Design the cover for the electronics on the right side of a driverless pallet truck. Coordinates in mm: x outward from the truck's middle, y rearward from the steering axis, z up from the floor.

Equipment and cables fill x 247 to 352, y −122 to 275, z 110 to 570. The panel that carries them, at x 247 to 250, rises to z 580, and from y −60 to 240 to z 593, where it props the roof. The middle hood's side reaches x 241. The floor plate's outer edge is at x 369, with M5 threads at z 105, y −50 and 262. A bracket inside the rear wall has another at x 290, z 530.

A 60 mm fan, with a 57 mm opening, sits behind the front wall at x 294, z 425. A stop button needs a 16.5 mm hole in the roof at x 296, y 0. Below, a caster swivels about x 280, y 40, within a 68 mm radius, and rises above the cover's lower edge. An optional unit goes on the front wall at x 289, z 232, with M3 screws 59 × 40 mm apart.

Stay within x 400. 300 a year; no budget for a large injection mould.

At 300 a year, without money for an injection mould, a cover of this size is vacuum formed. ABS forms well, takes paint and stands knocks. The sheet is drawn with the outer face up, then trimmed and cut on a router.

The shape is one open box, 129 mm deep, with a wall drawn at 3 mm. Forming stretches 0.24 m² of sheet to about 0.46 m², so the sheet must start 6 mm thick to leave 3 mm on average; the sides and corners come out thinner, the flat side thicker. Its four sides lean 1.5° so that it leaves the mould. They run from x 243, just clear of the hood, to 342, and a bevel leads to the flat side at 372. The side has a wedge-shaped recess up to 13 mm deep, which still clears the cables.

The router cuts slots and notch, and the round holes are drilled. Eighteen slots, 30 × 6 mm, lie in two columns before the fan. Together they open 3,100 mm², more than the fan's own 2,550. The floor is notched from y −42 to 122 and out to x 357, so the caster can swivel freely. Three 6 mm holes take the fixing screws, with play for a formed part. The roof has the button's hole, and the front wall four of 3.4 mm for the optional unit.

The part in FreeCAD (millimetres):

```python
"""Right pod."""

import math

import FreeCAD as App
import Part
from FreeCAD import Vector

T10 = 9.53
SIDES = (1, -1)  # right, left
WALL = 3
POD_IN, POD_EDGE, POD_OUT, POD_DRAFT = 243, 342, 372, 1.5
POD_FRONT, POD_REAR, POD_LOW, POD_TOP = -149, 288, 50, 594
POD_SIDE = (-128, 280, 64, 566)  # the flat outer face: front, rear, bottom, top
RECESS_FROM, RECESS_DEPTH, RECESS_LOW, RECESS_HIGH = -30, 13, 126, 502
VENT = (30, 6)
VENTS = [(x, 375 + 12 * k) for x in (267.5, 307.5) for k in range(9)]
OPTION, OPTION_SCREWS = (289, 232), [(s * 29.5, t * 20) for s in SIDES for t in SIDES]  # on the front wall: the optional unit's middle, and its screw holes from there
POD_SCREWS_Y = (-50, 262)
POD_REAR_SCREW = (290, 530)
CASTER_NOTCH = (-42, 122, 357)  # in the pod's floor: front, rear, outer end
STOP_BUTTON = (296, 0)
BASE_Z = 100


def outline(corners):
    """A closed wire through (point, radius) corners."""
    arcs, ends = [], []
    for i, (point, radius) in enumerate(corners):
        if not radius:
            arcs.append(None)
            ends.append((point, point))
            continue
        back = (corners[i - 1][0] - point).normalize()
        ahead = (corners[(i + 1) % len(corners)][0] - point).normalize()
        half = back.getAngle(ahead) / 2
        start = point + back * (radius / math.tan(half))
        end = point + ahead * (radius / math.tan(half))
        middle = point + (back + ahead).normalize() * (radius / math.sin(half) - radius)
        arcs.append(Part.Arc(start, middle, end).toShape())
        ends.append((start, end))
    edges = []
    for i, arc in enumerate(arcs):
        if arc:
            edges.append(arc)
        edges.append(Part.LineSegment(ends[i][1], ends[(i + 1) % len(ends)][0]).toShape())
    return Part.Wire(edges)


def through(d, point, way, reach):
    """A cutter for a hole, reaching equally far to both sides of a point."""
    return Part.makeCylinder(d / 2, 2 * reach, point - way * reach, way)


def slot(x, z, length, width):
    """A cutter for a slot in the front wall."""
    y, r = POD_FRONT - 8, width / 2
    x0, x1 = x - length / 2 + r, x + length / 2 - r
    wire = Part.Wire([
        Part.LineSegment(Vector(x0, y, z - r), Vector(x1, y, z - r)).toShape(),
        Part.Arc(Vector(x1, y, z - r), Vector(x1 + r, y, z), Vector(x1, y, z + r)).toShape(),
        Part.LineSegment(Vector(x1, y, z + r), Vector(x0, y, z + r)).toShape(),
        Part.Arc(Vector(x0, y, z + r), Vector(x0 - r, y, z), Vector(x0, y, z - r)).toShape(),
    ])
    return Part.Face(wire).extrude(Vector(0, 16, 0))


POD_SLOPE = math.tan(math.radians(POD_DRAFT))


def pod_wall(which, x, along):
    """A place on the outside of the pod's front, rear or top wall, and the way outward there."""
    out = (POD_EDGE - x) * POD_SLOPE
    point, normal = {
        "front": ((POD_FRONT - out, along), (-1, 0)),
        "rear": ((POD_REAR + out, along), (1, 0)),
        "top": ((along, POD_TOP + out), (0, 1)),
    }[which]
    return Vector(x, *point), Vector(POD_SLOPE, *normal).normalize()


def pod_ring(x, sides, insets, radii):
    y0, y1, z0, z1 = (v + way * inset for v, inset, way in zip(sides, insets, (1, -1, 1, -1)))
    return outline([(Vector(x, y, z), r) for (y, z), r in zip(((y0, z0), (y1, z0), (y1, z1), (y0, z1)), radii)])


def pod_body(wall=0, past=0):
    """The right pod as a solid; with a wall, the room inside it, which runs past its open side."""
    rim, out, radii = (POD_FRONT, POD_REAR, POD_LOW, POD_TOP), (POD_EDGE - POD_IN + past) * POD_SLOPE, (26, 16, 16, 48)
    bevels = [math.atan2(abs(a - b), POD_OUT - POD_EDGE) for a, b in zip(rim, POD_SIDE)]
    ramp = math.atan2(RECESS_DEPTH + 0.04 * wall, POD_SIDE[1] - RECESS_FROM)
    body = Part.makeLoft([
        pod_ring(POD_IN - past, rim, [wall - out] * 4, [r + out - wall for r in radii]),
        pod_ring(POD_EDGE - 0.28 * wall, rim, [wall] * 4, [r - wall for r in radii]),
        pod_ring(POD_OUT - wall, POD_SIDE, [wall * math.tan(math.pi / 4 - b / 2) for b in bevels], [r - 0.5 * wall for r in (12, 10, 10, 22)]),
    ], True, True)
    rims = [e for e in body.Edges
            if abs(e.Vertexes[0].X - e.Vertexes[-1].X) < 0.01 and e.CenterOfMass.x > POD_EDGE - 5]
    body = body.makeFillet(7 - wall, rims)
    low, high = RECESS_LOW + 21 - 0.29 * wall, RECESS_HIGH - 21 + 0.29 * wall
    for y, floor, fall in (
        (RECESS_FROM, POD_OUT - wall, ramp),
        (POD_SIDE[1] - 2.5 - 0.55 * wall, POD_OUT - RECESS_DEPTH - wall + 2, math.radians(38)),
    ):  # the recess, and its broken rear edge
        profile = outline([
            (Vector(floor, y, low), 8 + wall),
            (Vector(floor + 20, y, low - 32), 0),
            (Vector(floor + 20, y, high + 32), 0),
            (Vector(floor, y, high), 8 + wall),
        ])
        way = Vector(-math.sin(fall), math.cos(fall), 0)
        body = body.cut(Part.Face(profile).extrude(way * (POD_REAR + 20 - y)))
    return body


def caster_notch():
    y0, y1, x1 = CASTER_NOTCH
    x0, z = x1 - 160, POD_LOW - 14
    wire = outline([(Vector(x, y, z), 40) for x, y in ((x0, y0), (x1, y0), (x1, y1), (x0, y1))])
    return Part.Face(wire).extrude(Vector(0, 0, 28))


def pod_shell():
    pod = pod_body().cut(pod_body(WALL, 5))
    cuts = [slot(*vent, *VENT) for vent in VENTS]
    cuts.append(caster_notch())
    cuts += [through(6, Vector(POD_OUT, y, BASE_Z + T10 / 2), Vector(1, 0, 0), 8) for y in POD_SCREWS_Y]
    cuts.append(through(6, *pod_wall("rear", *POD_REAR_SCREW), 8))
    cuts.append(through(16.5, *pod_wall("top", *STOP_BUTTON), 8))
    for cutter in cuts:
        pod = pod.cut(cutter)
    return pod


pod = pod_shell()
for u, v in OPTION_SCREWS:
    x = OPTION[0] + u * math.cos(math.radians(POD_DRAFT))  # u runs along the sloping wall
    pod = pod.cut(through(3.4, *pod_wall("front", x, OPTION[1] + v), 8))

result = pod
Part.show(result)
```
